- Carries the moving end of a cable chain on a robot carriage.
- Datum: the chain's centreline at the inboard edge of its end link; distances toward the loop and sideways, in mm.
- End link: 190 wide, 70 long, held by M6 screws from above at 18 and 48 toward the loop, 88 either side.
- The next link may bend down right after the end link when the carriage is at its stop.
- Stand below: an upright plate 120 wide and 10 thick, its inboard face at the datum, its middle 40 to one side. Two gussets, 30 either side of that middle, reach 60 from the datum.
- Load: 26 kg of chain and cables; 1 kN along the chain in a crash.
- 80 a year.

The chain decides the length. The link after the end link has to drop away freely, so the shelf is exactly one link long, 70 mm. At 220 mm wide it carries the whole 190 mm link with 15 mm to spare on each side.

The stand is off to one side, so one row of screws overhangs the upright by 68 mm. The upright lies under only the first 10 mm of the shelf's length, so I count the lever to the middle of the near gusset, 98 mm. If the full 26 kg hung there, the stress would be 255 × 98 / (70 × 10² / 6) = 21 MPa. Strength would allow a thinner plate. I keep 10 mm S235 because the screws come from above and need thread: 10 mm is well over one M6 diameter, with no nuts to hold among the gussets.

It is a flat laser-cut plate with 5 mm corners, welded to the upright and the gussets. The four holes are tapped after welding.

The model, in FreeCAD:

```python
"""Bracket shelf.

The origin is the middle of its underside: the brief's datum lies at y = -35, and +Y looks toward the loop.
"""

import FreeCAD as App
import Part
from FreeCAD import Vector

SIDES = (-1, 1)
CHAIN_W = 190
CHAIN_PITCH = 70
CHAIN_SIDE = 14
CHAIN_SCREWS = (18, 48)
CHAIN_SCREW_X = (CHAIN_W - CHAIN_SIDE) / 2
BRACKET_W = 220
BRACKET_PLATE_T = 10
SHELF_L = CHAIN_PITCH  # it carries the end link only: at the buffers the next one bends down
w = BRACKET_W
l = SHELF_L
t = BRACKET_PLATE_T
holes = [(side * CHAIN_SCREW_X, y - SHELF_L / 2, 6) for side in SIDES for y in CHAIN_SCREWS]
r = 5

plate = Part.makeBox(w, l, t, Vector(-w / 2, -l / 2, 0))
corners = [e for e in plate.Edges if abs(e.CenterOfMass.z - t / 2) < 0.001]
plate = plate.makeFillet(r, corners)
for x, y, d in holes:
    plate = plate.cut(Part.makeCylinder(d / 2, t + 2, Vector(x, y, -1)))

result = plate
Part.show(result)
```
